One link per balance, 20,000 a year. It hangs from the short arm of the weighing lever and carries the hanger with the pan, so every gram on the pan passes through it as a pull.

Take the level of the lever's pivot as z 0. The lever's seat faces front, with an M3 thread at z +4.5, and begins at z +0.5. The hanger's seat faces the rear, with an M3 thread at z −20.5, and ends at z −16.5. The hanger's seat lies 0.8 mm in front of the lever's. Both screws have 7 mm washers.

The lever tilts by 0.004 rad either way while the hanger stays upright. The link must bend at z 0 exactly, or the lever's ratio would change with its angle. It must not push the hanger sideways.

When someone leans on the pan, a sprung peg limits the pull to 6 N. There is no friction allowance at all. The temperature is 10 to 30 °C.

The link should pass on a straight pull and nothing else. I give it two hinges, so it can lean a little instead of pushing the hanger sideways. The upper one is at the pivot's level, as the ratio demands; the lower one is 16 mm below, just above the hanger's seat.

It is blanked from 0.8 mm beryllium copper, which fills the offset between the two seats, so it hangs straight. Each hinge is ground from both faces to 0.08 mm over a length of 1 mm. Ends and middle keep the full thickness, so bending happens only at the two hinges.

The waist is 3 mm wide. At 6 N that gives 6 / (3 x 0.08) = 25 MPa, and the lever's tilt adds 0.04 x 0.004 x 131,000 = 21 MPa at the upper hinge. Hardened strip bears many times that. The ends are 8 mm wide for the washers, and radii of 0.5 mm lead into the waist outside the ground length.

The model, in CadQuery:

```python
"""Load flexure, drawn lying flat. Its +y points up in the balance, and y 0 is its middle, 8 mm below the pivot's level; z 0 is the face on the lever's seat, and +z points to the front."""

import cadquery as cq

SIDES = (-1, 1)
CELL_W = 64
FLEX_T, HINGE_T, HINGE_L = 0.8, 0.08, 1  # stiff strip, ground thin at the hinges
PIVOT_PITCH = 9
LOAD_PITCH = 25
LOAD_W = 3
LOAD_HINGES = [s * (LOAD_PITCH - PIVOT_PITCH) / 2 for s in SIDES]


def quartered(corner):
    return [(s * x, t * y) for s, t, way in ((1, 1, 1), (-1, 1, -1), (-1, -1, 1), (1, -1, -1)) for x, y in corner[::way]]


FLEX_R = 0.5


def flexure_plan(pitch, waist):
    return quartered([(waist / 2, pitch / 2 - 3.5), (4, pitch / 2 - 3.5), (4, pitch / 2 + 3.5)]), [(0, s * pitch / 2) for s in SIDES]


def flexure(outline, screws, hinges):
    strip = (
        cq.Workplane("XY")
        .polyline(outline)
        .close()
        .extrude(FLEX_T)
        .edges("|Z")
        .fillet(FLEX_R)
        .faces(">Z")
        .workplane(origin=(0, 0, 0))
        .pushPoints(screws)
        .hole(2 * 1.6)
    )
    grooves = (
        cq.Workplane("XY")
        .pushPoints([(0, y, z) for y in hinges for z in (0, FLEX_T)])
        .box(CELL_W, HINGE_L, FLEX_T - HINGE_T)
    )
    return strip.cut(grooves)


result = flexure(*flexure_plan(LOAD_PITCH, LOAD_W), LOAD_HINGES)
```
